Staff open this small door several times a week to fill a robot's tank, and cooling air enters through it. It closes an opening 172 wide and 152 high, with corners of radius 13, in a painted ABS panel 3 mm thick that is bowed sideways to an outside radius of 500. From the opening's centre, in mm: the hinge stands along one upright edge, with M4 screws 72 out and 36 above and below the middle. A magnet of 15 N holds the opposite edge at mid-height. A bought flush pull snaps into a 28 mm hole. Behind the door, from 13 below the middle to 29 above it, lie hot heat sinks and two fans, which draw up to 10 L/s and must be out of reach of fingers. A filter foam 112 wide, 80 high and 5 thick is stuck to the door's back over the air vents, from 17 below the middle to 63 above it. The door should lie flush and swing 110 degrees. Volume: 300 a year.

To lie flush, the door needs the panel's bow and thickness, but a forming tool for so small a part isn't worth its cost. I laser cut it flat from 3 mm ABS, vents included, bend it hot over a form to the 500 mm radius, then drill and paint it.

It measures 169 x 150 with corners of 12. That leaves about 1.5 mm at the sides, where the door swings, and 1 mm above and below. Its edges stand square to the bowed face.

Eighteen slots of 32 x 6, in three columns of six, sit mostly in the upper half, in front of the sinks and just above them. Together they open 33 cm², so 10 L/s passes at 3 m/s. That leaves out the foam, whose drag cuts the flow: a trial with foam and fans in place must show that the sinks stay cool enough. At 6 mm high they keep fingers out.

The pull's hole lies 52 from the middle, toward the magnet, and 40 below it. There it has a good lever against the catch and stays clear of the vents. Two 4.5 mm holes take the hinge screws.

The part in build123d (millimetres):

```python
"""Hatch. Its edges are square to its bowed face.

It is drawn in its place in the rear of the robot's column: x is the robot's left, y is rearward, out through the door, and z is up from the floor.
The opening's centre lies at x = 0, z = 713, where the door's outside is at y = 181. The hinge is on the -x side."""

import functools
import math
from build123d import *

WALL = 3
SEAM = 0.6
COLUMN_Z = 332
HALF, CROWN_R, CORNER_R, SEAM_Y = 181, 500, 90, 125  # a seam runs down each corner
DECK_Z = 994
DECK_SEAM = 2
HATCH_W = 170
HATCH_H = 150
HATCH_Z = 713
FINGER_X = 52
FINGER_D = 28
HINGE_HOLES = (13, 36)
VENT_L, VENT_H, VENT_XS, VENT_ZS = 32, 6, (-36, 0, 36), range(706, 778, 12)  # slots that let in the heat sinks' cooling air: length, height, and their places in x and z
LOW = (Align.CENTER, Align.CENTER, Align.MIN)
CUT = Mode.SUBTRACT


def tan(angle):
    return math.tan(math.radians(angle))


def bearing(r, angle, z=0):
    """A point at that angle from straight ahead, toward the robot's left."""
    return Vector(r * math.sin(math.radians(angle)), -r * math.cos(math.radians(angle)), z)


def radial(angle, z, r=0):
    """A plane that faces outward at that angle from straight ahead; its y is up."""
    return Plane(bearing(r, angle, z), bearing(1, angle + 90), bearing(1, angle))


def crown(side, across, z, inset=0):
    """A plane on a bowed face of the column, facing outward; side 0 is the front, 90 the left. Across runs along its x."""
    lean = math.degrees(math.asin(across / CROWN_R))
    return Plane(bearing(HALF - CROWN_R, side, z) + bearing(CROWN_R - inset, side + lean), bearing(1, side + lean + 90), bearing(1, side + lean))


def block(xs, ys, zs, mode=Mode.ADD):
    with Locations((sum(xs) / 2, sum(ys) / 2, sum(zs) / 2)):
        Box(abs(xs[1] - xs[0]), abs(ys[1] - ys[0]), abs(zs[1] - zs[0]), mode=mode)


def studs(d, z0, z1, planes, mode=Mode.ADD):
    """Cylinders along the normals of those planes."""
    with Locations(*[p.offset(z0).location for p in planes]):
        Cylinder(d / 2, z1 - z0, align=LOW, mode=mode)


def eight_arcs(x, p, mid, q, y):
    """A face that is symmetric both ways, from the points of its first quarter."""
    flip = lambda v, sx, sy: (v.X * sx, v.Y * sy)
    arcs = []
    for s in (1, -1):
        arcs += [(flip(p, s, -s), (s * x, 0), flip(p, s, s)), (flip(p, s, s), flip(mid, s, s), flip(q, s, s)),
                 (flip(q, s, s), (0, s * y), flip(q, -s, s)), (flip(q, -s, s), flip(mid, -s, s), flip(p, -s, s))]
    return Face(Wire([Edge.make_three_point_arc(*arc) for arc in arcs]))


def cushion(w, h, bow, corner):
    """A rectangle with bowed sides and round corners: eight tangent arcs."""
    a, b, d = Vector(w / 2 - bow, 0), Vector(0, h / 2 - bow), bow - corner
    way = (b - a).normalized()
    centre = (a + b) / 2 + Vector(-way.Y, way.X) * math.sqrt(d * d - ((b - a).length / 2) ** 2)
    p, q = (centre + (centre - c).normalized() * corner for c in (a, b))
    return eight_arcs(w / 2, p, centre + (p + q - centre * 2).normalized() * corner, q, h / 2)


def column(inset=0):
    """The column's section, so far inside its skin."""
    return cushion(2 * (HALF - inset), 2 * (HALF - inset), CROWN_R - inset, CORNER_R - inset)


@functools.cache
def column_body(inset=0):
    with BuildPart() as p:
        extrude(Pos(Z=COLUMN_Z + SEAM / 2) * column(inset), DECK_Z - DECK_SEAM - SEAM / 2 - COLUMN_Z, dir=(0, 0, 1))
    return p.part


FIXED_LEAF, DOOR_LEAF = ([crown(180, HATCH_W / 2 + s * HINGE_HOLES[0], HATCH_Z + t * HINGE_HOLES[1]) for t in (-1, 1)] for s in (1, -1))
FINGER = crown(180, -FINGER_X, HATCH_Z - 40)


def panel(xs, ys):
    """The part of the column's wall that lies within those bounds."""
    with BuildPart() as p:
        add(column_body())
        add(column_body(WALL), mode=CUT)
        block(xs, ys, (0, 1300), Mode.INTERSECT)
    return p.part


HATCH_ARC = 2 * math.degrees(math.asin((HATCH_W - 1) / 2 / CROWN_R))

with BuildPart() as p:
    for deep in (-2, 20):
        with BuildSketch(radial(180, HATCH_Z, HALF - deep)):
            RectangleRounded(2 * (CROWN_R - deep) * tan(HATCH_ARC / 2), HATCH_H, 12)
    loft(ruled=True)
    add(panel((-200, 200), (SEAM_Y, 200)), mode=Mode.INTERSECT)
    with BuildSketch(radial(180, 0, HALF + 2)):
        with Locations(*[(x, z) for x in VENT_XS for z in VENT_ZS]):
            SlotOverall(VENT_L, VENT_H)
    extrude(amount=-20, mode=CUT)
    studs(4.5, -5, 2, DOOR_LEAF, CUT)
    studs(FINGER_D, -5, 2, [FINGER], CUT)

result = p.part
```
